A fuel cell stack in an aircraft needs a plate to close its end without gas ports, 240 a year, as light as it can be. Take the middle of its inner face as zero. The cells press on that face evenly over 99 x 196. Their two hydrogen passages end there, on the middle line at heights 56 and -78, each sealed against the face by an O-ring 11.5 x 2.5. Six M5 tie bolts pull 1.3 kN each, at 43 to each side and at heights -68, 0 and 68. Their plain shanks are 6 across and run 1.5 past the inner face; the bolt tips reach 15.5. Top and bottom rails lie 200 apart and hold the plate by M5 shoulder screws 24 to each side of the middle, 7 out from the inner face. An air duct is fastened on one long side, 50 from the middle, by M4 screws at heights ±40, also 7 out. The plate may be turned either way round.

The bolts pull 7.8 kN in all, in two rows 86 apart, while the cells push back evenly. That bends the plate across its width with 3.9 kN x (43 - 24.75) mm = 71 N m.

A solid plate 14 thick would carry it but weigh about 750 g. I mill the outside away to a floor of 1.5, with a rim and seven cross ribs, all 2 wide. The ribs run across the width, in line with the bending. The section then sees about 79 MPa, comfortable for 6061-T6. The inner face is left whole and flat, for the cells and their O-rings. Under load its middle still bows out by about 0.09 mm between the bolt rows, and the floor by up to 0.03 mm more between the ribs, so the cells are pressed less there than at the long edges. How much less is open; pressure film in the first stack must show it.

Bosses remain at each bolt and edge thread. The bolt holes open to 6.3 for the first 4 mm, so the shank cannot run into the thread before the cells are loaded; 10 mm of thread are left. Both long edges are tapped, so the duct fits on either side.

The part in CadQuery (millimetres):

```python
"""Blind end plate, lying on its inner face: z = 0 is that face, z runs outward, and heights run along y."""

import cadquery as cq

PITCH = {3: 0.5, 4: 0.7, 5: 0.8, 6: 1, 8: 1.25, 10: 1, 20: 1.5}
CORE = {3: 2.5, 4: 3.3, 5: 4.2, 6: 5, 8: 6.8, 10: 9}
STACK_H = 200
STACK_W = 100
END_T = 14
TIE_BOLTS = [(x, z) for x in (-43, 43) for z in (-68, 0, 68)]
TIE_SLEEVE = 6
TIE_RELIEF = 4
RAIL_X = (-24, 24)
DUCT_SCREW_Z = (-40, 40)


def tap(body, plane, spots, size, depth):
    """Blind threads, with the core drilled three pitches deeper."""
    for d, length in ((size, depth), (CORE[size], depth + 3 * PITCH[size])):
        body = body.cut(cq.Workplane(plane).pushPoints(spots).circle(d / 2).extrude(-length))
    return body


END_FLOOR, END_RIB, END_RIBS, END_CORNER = 1.5, 2, (-68, -40, -20, 0, 20, 40, 68), 3.3


def end_pockets():
    """What is milled away between rim, ribs and bosses."""
    w, h = STACK_W / 2, STACK_H / 2

    def blocks(spots, width, height):
        return cq.Workplane("XY", origin=(0, 0, END_FLOOR)).pushPoints(spots).rect(width, height).extrude(END_T)

    def on_wall(edge):
        """Whether an upright edge stands against the rim or a rib; the others are corners of bosses."""
        c = edge.Center()
        return (
            abs(abs(c.x) - (w - END_RIB)) < 1e-3
            or abs(abs(c.y) - (h - END_RIB)) < 1e-3
            or any(abs(abs(c.y - z) - END_RIB / 2) < 1e-3 for z in END_RIBS)
        )

    return (
        blocks([(0, 0)], STACK_W - 2 * END_RIB, STACK_H - 2 * END_RIB)
        .cut(blocks([(0, z) for z in END_RIBS], STACK_W, END_RIB))
        .cut(blocks([(s * w, z) for s in (-1, 1) for z in (-68, 0, 68)], 25, 11))
        .cut(blocks([(s * w, z) for s in (-1, 1) for z in DUCT_SCREW_Z], 23, 9))
        .cut(blocks([(x, s * h) for x in RAIL_X for s in (-1, 1)], 10, 31))
        .edges("|Z")
        .filter(on_wall)
        .fillet(END_CORNER)
    )


plate = (
    cq.Workplane("XY")
    .box(STACK_W, STACK_H, END_T, centered=(True, True, False))
    .edges("|Z")
    .fillet(3)
    .cut(end_pockets())
)
for way in (1, -1):
    end = cq.Plane(origin=(0, way * STACK_H / 2, END_T / 2), xDir=(1, 0, 0), normal=(0, way, 0))
    plate = tap(plate, end, [(x, 0) for x in RAIL_X], 5, 11)
for way in (1, -1):
    side = cq.Plane(origin=(way * STACK_W / 2, 0, END_T / 2), xDir=(0, 1, 0), normal=(way, 0, 0))
    plate = tap(plate, side, [(z, 0) for z in DUCT_SCREW_Z], 4, 8)

tie_holes = cq.Workplane("XY").pushPoints(TIE_BOLTS).circle(5 / 2).extrude(END_T)
tie_reliefs = cq.Workplane("XY").pushPoints(TIE_BOLTS).circle((TIE_SLEEVE + 0.3) / 2).extrude(TIE_RELIEF)

result = plate.cut(tie_holes).cut(tie_reliefs)
```
